- Bearing for one of two wing levers that cross like scissors on a fixed pin.
- Datum: the plane between the two levers, on the pin's axis. Each lever has its own bush, on its own side.
- Pin: polished steel wire, 0.5 mm diameter, not ground to size.
- Lever hub: from 0.08 to 1.5 mm, with a 0.95 mm hole.
- A fixed tube end faces the bush at 2.4 mm.
- Motion: 47° of swing, 30 times a second, running dry.
- Link force: 0.5 N running, 2.5 N if the wing jams. On one lever it acts 1.7 mm beyond the datum, on the far side from the bush.
- The levers must not rub each other.
- Ten a year.

The link pulls off to one side, so cocking matters more than plain pressure. The bush is therefore longer than the lever's hub: a 1.48 mm shank inside and a 0.85 mm collar outside, 2.33 mm in all. With 0.03 mm of play the lever cocks by 0.03 / 2.33, about 0.75°.

For the overhung lever the force acts 2.9 mm from the bush's middle. That raises the edge pressure to about 3.6 MPa running and 18 MPa in a jam. Nylon bears this and runs dry on polished steel.

The bush is turned and drilled from rod. A broach then sizes the bore to 0.53 mm, to suit the wire as delivered. The shank is 0.90 mm, for glue in the hub. The 1.2 mm collar stops on the hub and leaves 0.05 mm to the tube. The inner end stays 0.02 mm short of the crossing plane but stands 0.06 mm proud of the hub, so the two bushes meet before the hubs can rub.

The part in CadQuery (millimetres):

```python
"""Hinge bush, z outward along the pin. z = 0 is its inner end, 0.02 outside the plane between the two levers."""

import cadquery as cq

GLUE = 0.05  # play in a glued round seat
CLOSE = 0.03  # play of the bush on its pin
LEAD_IN = 0.1  # chamfer on the end of a pin or bush that goes in first
HINGE_D = 0.5
HINGE_BORE = HINGE_D + CLOSE  # the wire is too fine to grind, so the bushes are broached to suit it
KNUCKLE_L = 1.5
HINGE_SEAT, COLLAR_D, COLLAR_L, BUSH_GAP = 0.95, 1.2, 0.85, 0.02  # on its long bush a lever cocks 0.75 degrees at most
HINGE_BUSH_D, HINGE_BUSH_SHANK = HINGE_SEAT - GLUE, KNUCKLE_L - BUSH_GAP

bush = (
    cq.Workplane("XY")
    .circle(HINGE_BUSH_D / 2)
    .extrude(HINGE_BUSH_SHANK)
    .faces("<Z")
    .edges()
    .chamfer(LEAD_IN / 2)
    .faces(">Z")
    .workplane()
    .circle(COLLAR_D / 2)
    .extrude(COLLAR_L)
    .faces(">Z")
    .workplane()
    .hole(HINGE_BORE)
)

result = bush
```
